Four of these in every machine, 24,000 a year, keep a telescopic handle from sliding in. Datum: inner face of the tube wall to be locked; distances run back from it along the part's axis.

The wall is 1.2 mm aluminium with a 5.3 mm hole. The part slides in an 8.25 mm plastic bore that ends 17.5 mm back. A spring, 6 mm outside, needs 5.4 mm of that length. The sliding tube's own wall supports the part about 2 mm from the middle of the locked wall.

For release, a 45° cone with a 0.6 mm blunt tip comes in at right angles, 8.7 mm back. Its tip rests 3.8 mm from the part's axis and stops 1.4 mm from it. That stroke must pull the part clear of the wall.

Load: 220 N across the hole. Expect damp and grit, and thousands of strokes.

Everything here is round, so the pin is turned complete from free-cutting bar, tumbled and zinc plated.

The body is 8 mm across and 12 mm long, which leaves the spring its room. A 5 mm nose, 1.4 mm long, goes right through the wall. Under 220 N it shears at 11 MPa, and the hole's edge in the aluminium takes 37 MPa.

The cone needs something to push, so the body has a waist of 2.5 mm diameter from 2.6 to 9.6 mm behind the shoulder. The cone enters there, 1 mm ahead of the rear flange, and its slope drives the pin back by 1.9 mm. The nose then clears the wall by 0.6 mm. At full stroke the tip still passes the waist by 0.15 mm.

The waist is the weak place. If the front flange did not steady the pin in its bore, 220 N x 2 mm would bend it to about 290 MPa, still below the yield of drawn bar.

CAD program (FreeCAD, mm):

```python
"""Lock pin. z = 0 is its shoulder, 0.1 mm behind the inner face of the locked wall; the nose points to +z."""

import FreeCAD as App
import Part
from FreeCAD import Vector

PIN_D = 8
PIN_NOSE_D = 5
PIN_NOSE = 1.4
PIN_LENGTH = 12
PIN_WAIST = (2.6, 9.6)
PIN_WAIST_D = 2.5


def turned(profile):
    """A body of revolution about z through (radius, z)."""
    points = [Vector(r, 0, z) for r, z in profile]
    face = Part.Face(Part.makePolygon(points + points[:1]))
    return face.revolve(Vector(0, 0, 0), Vector(0, 0, 1), 360)


PIN_PROFILE = [(PIN_NOSE_D / 2 - 0.2, PIN_NOSE), (PIN_NOSE_D / 2, PIN_NOSE - 0.2), (PIN_NOSE_D / 2, 0), (PIN_D / 2, 0), (PIN_D / 2, -PIN_WAIST[0]),
               (PIN_WAIST_D / 2, -PIN_WAIST[0]), (PIN_WAIST_D / 2, -PIN_WAIST[1]), (PIN_D / 2, -PIN_WAIST[1]), (PIN_D / 2, -PIN_LENGTH)]

pin = turned([(0, PIN_NOSE), *PIN_PROFILE, (0, -PIN_LENGTH)])

result = pin
Part.show(result)
```
